A stepper motor of 200 steps a turn has six toothed rotor cores, each 15.5 mm long, built from this sheet. It turns in a stator bore of 49 mm with 0.1 mm of air all round, facing stator teeth spaced 7.2° apart. The cores are alternately north and south poles of the magnets between them, and neighbouring cores must stand exactly half a tooth pitch apart. Two 3 mm pins, opposite each other at 17 mm from the axis, run through the whole pack and align it. The pack is shrunk on a shaft seat of 22.03 mm and passes 15 N m to it. 930,000 sheets are needed a year.

To match the stator's 7.2° the sheet has 50 teeth on a diameter of 48.8 mm. The gaps between them are 1.3 mm deep, 2.1 mm wide at the rim and 0.9 mm at the root. Each tooth is therefore about 1 mm wide at its tip and 2 mm at its foot, where it gathers more flux.

Half a pitch between neighbours could mean two different sheets, and two dies. Instead the pin holes stand a quarter of a pitch, 1.8°, off the teeth. Turn a core over on the same pins and its teeth move by twice that, 3.6°, which is the half pitch. A 2 mm witness hole on one side shows which way up a core lies.

The pin holes are 3.05 mm. The 22 mm bore gives 0.03 mm of interference on the shaft. The sheet is 0.5 mm electrical steel, 31 to a core, from a progressive die; bore and teeth are finished later on the bonded pack.

The model, in FreeCAD:

```python
"""Rotor lamination."""

import math

import FreeCAD as App
import Part
from FreeCAD import Vector

SHEET = 0.5
BORE = 49
TEETH = 50
TOOTH_PITCH = 360 / TEETH
AIR_GAP = 0.1
ROTOR_D = BORE - 2 * AIR_GAP
TOOTH_DEPTH = 1.3
GAP_TOP, GAP_ROOT = 2.1, 0.9  # between two teeth
ROTOR_BORE = 22
INDEX_AT, INDEX_D = 17, 3.05  # holes for the two pins that clock the cores
INDEX_OFFSET = TOOTH_PITCH / 4  # from the pins to the teeth, so that a core turned over stands half a tooth off
WITNESS_ANGLE, WITNESS_D = 60, 2  # a hole that tells which way up a core lies


def polar(r, angle):
    return Vector(r * math.cos(math.radians(angle)), r * math.sin(math.radians(angle)), 0)


def tooth_gap():
    """Corners of the gap between two rotor teeth, along +x, from outside the rotor to the root and out again."""
    root, beyond = ROTOR_D / 2 - TOOTH_DEPTH, (ROTOR_D + TOOTH_DEPTH) / 2
    out = GAP_TOP / 2 + (GAP_TOP - GAP_ROOT) / 4
    return [
        Vector(beyond, out, 0),
        Vector(root, GAP_ROOT / 2, 0),
        Vector(root, -GAP_ROOT / 2, 0),
        Vector(beyond, -out, 0),
    ]


def pin_places():
    return [Vector(0, side * INDEX_AT, 0) for side in (1, -1)]


corners = tooth_gap()
gap = Part.Face(Part.makePolygon(corners + corners[:1])).extrude(Vector(0, 0, SHEET))
cuts = [gap.rotated(Vector(0, 0, 0), Vector(0, 0, 1), INDEX_OFFSET + i * TOOTH_PITCH) for i in range(TEETH)]
cuts.append(Part.makeCylinder(ROTOR_BORE / 2, SHEET))
cuts += [Part.makeCylinder(INDEX_D / 2, SHEET, place) for place in pin_places()]
cuts.append(Part.makeCylinder(WITNESS_D / 2, SHEET, polar(INDEX_AT, WITNESS_ANGLE)))

lamination = Part.makeCylinder(ROTOR_D / 2, SHEET).cut(cuts)

result = lamination
Part.show(result)
```
